Our grinder's turntable turns over a wet pan with a round hole in its floor, 690 mm in diameter. Bearing and motors lie in the dry well below. Something must keep the water in the pan from running into that hole, without touching the turntable.

Take the turntable's axis as centre and the top of the pan's floor as z 0. The pan is of 2 mm stainless 304, 906 × 801 mm inside. The turntable's skirt hangs down to z 43, with its inner side at radius 356. Inside the skirt the turntable's underside is at z 79. Chuck parts turn within radius 318, and are lowered through the hole at assembly.

Up to 25 L of water a minute, with silicon slurry, falls into the pan. If the drain clogs, the operator needs some time to notice. There is no other load. Quantity: 60 a year.

A standing ring round the hole, lapped by the turntable's skirt, seals without contact, so nothing rubs or wears. I cut a strip of 2 mm stainless 304 by laser, roll it to a 690 mm bore, close its seam and weld it to the pan. The same steel and thickness as the pan make the weld easy, and it stands the slurry.

The ring is 63 mm high. Its top is 20 mm above the skirt's lower edge, so spray would have to turn upward to get over it. It stays 16 mm below the turntable's underside and 9 mm inside the skirt, which leaves room for a ring that isn't quite round.

Its height also buys time when the drain clogs. The pan's free floor is 906 × 801 − π/4 × 694² = 347,000 mm², so it holds at most 22 L before water spills over: some 50 s at 25 L a minute.

The bore is flush with the pan's hole, so the chucks pass with 27 mm to spare.

CAD program (OpenSCAD, mm):

```openscad
// Pan upstand. Here z counts from the floor that the machine stands on:
// the top of the pan's floor, z 0 in the brief, is at z 702.

$fn = 360;

PLINTH_Z = [70, 170];
PAD_T = 20;
BED_Z = [PLINTH_Z[1] + PAD_T, 700];
WELL_D = 690;
WET_T = 2;
UPSTAND_TOP = 765;

eps = 0.01;

// Round bosses or rings along z.
module disc(d, ends, bore = 0) {
    height = ends[1] - ends[0];
    translate([0, 0, ends[0]])
        difference() {
            cylinder(d = d, h = height);
            if (bore > 0)
                translate([0, 0, -eps])
                    cylinder(d = bore, h = height + 2 * eps);
        }
}

outside = WELL_D + 2 * WET_T;
bore = WELL_D;
ends = [BED_Z[1] + WET_T, UPSTAND_TOP];

disc(outside, ends, bore = bore);
```
